Hanging a padlock on an isolator's grip tips a flap, and this plunger must then lock the grip to the fixed bezel and press an interlock pin below. It slides in the grip 19 mm from the turning axis; from the grip's underside, the bore is 4.7 mm wide for 2.2 mm and then 6.1 widening to 6.4 mm up to 15.7 mm, the flap's lobe rests at 21 mm and moves 5.1 mm down, and the bezel's face lies 0.3 mm below with a 5.2 mm bore that lines up in OFF only. A return spring of 4.8 mm bore and 5.8 mm outside diameter stands on the bore's step, 10.5 mm long at rest; a thin shackle drives the plunger only 1.8 mm into the bezel, the grip may be forced with 5 N m, cleaning foam reaches the parts, and 4,000 are needed a year.

When padlocked, this pin alone stops the grip from turning, so it is loaded across its width. At 5 N m the force is 5,000 / 19 = 263 N, and a 4.5 mm stem sees 263 / 15.9 = 17 MPa in shear. With a thin shackle only 1.6 mm of full diameter bears in the bezel, giving 263 / (4.5 × 1.6) = 37 MPa there.

It is turned from 303 stainless bar, which cuts freely and needs no coating against the foam. Both diameters are finished in one chucking, so they share an axis.

The stem is 12.7 mm long and ends level with the grip's underside, 0.3 mm clear of the bezel, so the grip turns freely at rest. In ON the same 0.3 mm is all the plunger can move, and the flap stays shut. A 6 mm head above takes the flap's lobe, and its shoulder holds down the spring, which fits round the stem. A 0.2 mm chamfer leads the tip into the bezel's bore.

CAD program (CadQuery, mm):

```python
"""Plunger, drawn on its own axis with the tip down.
Z from the door's face, on which the 12 mm high bezel stands; the grip's underside is at Z = 12.3."""

import cadquery as cq

BEZEL_H = 12
PIVOT_Z = 36.5
LOBE_R = 3.2
PLUNGER_D = 4.5
PLUNGER_HEAD = 6
PLUNGER_NECK = 25
PLUNGER_TIP, PLUNGER_TOP = BEZEL_H + 0.3, PIVOT_Z - LOBE_R

result = (
    cq.Workplane("XY", origin=(0, 0, PLUNGER_TIP))
    .circle(PLUNGER_D / 2)
    .extrude(PLUNGER_NECK - PLUNGER_TIP)
    .faces("<Z")
    .edges()
    .chamfer(0.2)
    .union(
        cq.Workplane("XY", origin=(0, 0, PLUNGER_NECK))
        .circle(PLUNGER_HEAD / 2)
        .extrude(PLUNGER_TOP - PLUNGER_NECK)
    )
)
```
